We need the near-side upright of a stacker's moving mast stage, 200 a year. Zero is its lower end and the middle of its width; x points away from the forks.

On its outer side it carries two rollers that run in a fixed rail, at heights 30 and 400 mm. They sit on stubs with spigots 31.8 mm across and 11 mm long. Each roller takes 14 kN: the load presses the lower one toward +x and the upper one toward -x, and they have 0.8 mm of play in their track. The mast should stand plumb under load.

On its inner side run the fork carriage's two rollers, 77.2 mm across and 42 wide, 420 mm apart. They travel between heights 50 and 1,720 and press with up to 12.6 kN each. Plastic pads, 46 mm across, slide along the middle of the upright and keep those rollers sideways. A 25 mm plate goes on top. With the mast down, a laser scanner looks over it from 2,016 mm up.

A rolled mast channel in S355 is guide and beam in one, so the piece is only sawn to length and drilled. The section is 108 x 60 mm and 15 mm thick, with a 78 mm track that leaves the carriage's rollers 0.8 mm of play.

A 12.6 kN roller presses about 540 MPa into the track, against the 590 that S355 bears. So the tracks stay free of holes. As a beam the rail takes 12.6 kN x 420 mm = 5.3 kN m, which is 63 MPa.

The length is 1,820 mm: 100 mm above the highest roller, and well under the scanner's view with the top plate on.

Two 32 mm holes through the web take the stubs. The lower is set 0.4 mm toward +x and the upper 0.4 mm toward -x, half the play each way, so the mast comes plumb when the load seats its rollers. The spigots end 4 mm short of the inner face, and the 46 mm pads bridge the holes.

The part in FreeCAD (millimetres):

```python
"""Inner rail."""

import FreeCAD as App
import Part
from FreeCAD import Vector

RAIL_W, RAIL_H, RAIL_T = 108, 60, 15
MAST_X = RAIL_W / 2
INNER_Z = 90
INNER_TOP = 1910
MAST_ROLLER_ZS = (120, 490)
STUB_D = 32
MAST_ROLLER = (40, 77.2, 42)
ROLLER_PLAY = RAIL_W - 2 * RAIL_T - MAST_ROLLER[1]
MAST_STUBS = list(zip((ROLLER_PLAY / 2, -ROLLER_PLAY / 2), MAST_ROLLER_ZS))
FAR = Vector(0, 1, 0)


def channel(z0, z1):
    """Hot-rolled mast channel, with its back on y = 0; its track is 0.8 wider than the rollers."""
    # At rated load a carriage roller presses with 12.6 kN on a line of 41: 540 MPa, where a track of S355 bears 590. No hole lies under a track.
    outer = Part.makeBox(RAIL_W, RAIL_H, z1 - z0, Vector(-MAST_X, 0, z0))
    inner = Part.makeBox(RAIL_W - 2 * RAIL_T, RAIL_H - RAIL_T, z1 - z0, Vector(RAIL_T - MAST_X, RAIL_T, z0))
    return outer.cut(inner)


def make_inner_rail():
    """The near one. Its lower end lies at z = 90, so each z here is 90 more than the height above that end."""
    rail = channel(INNER_Z, INNER_TOP)
    for x, z in MAST_STUBS:
        rail = rail.cut(Part.makeCylinder(STUB_D / 2, RAIL_T, Vector(x, 0, z), FAR))
    return rail.removeSplitter()


result = make_inner_rail()
Part.show(result)
```
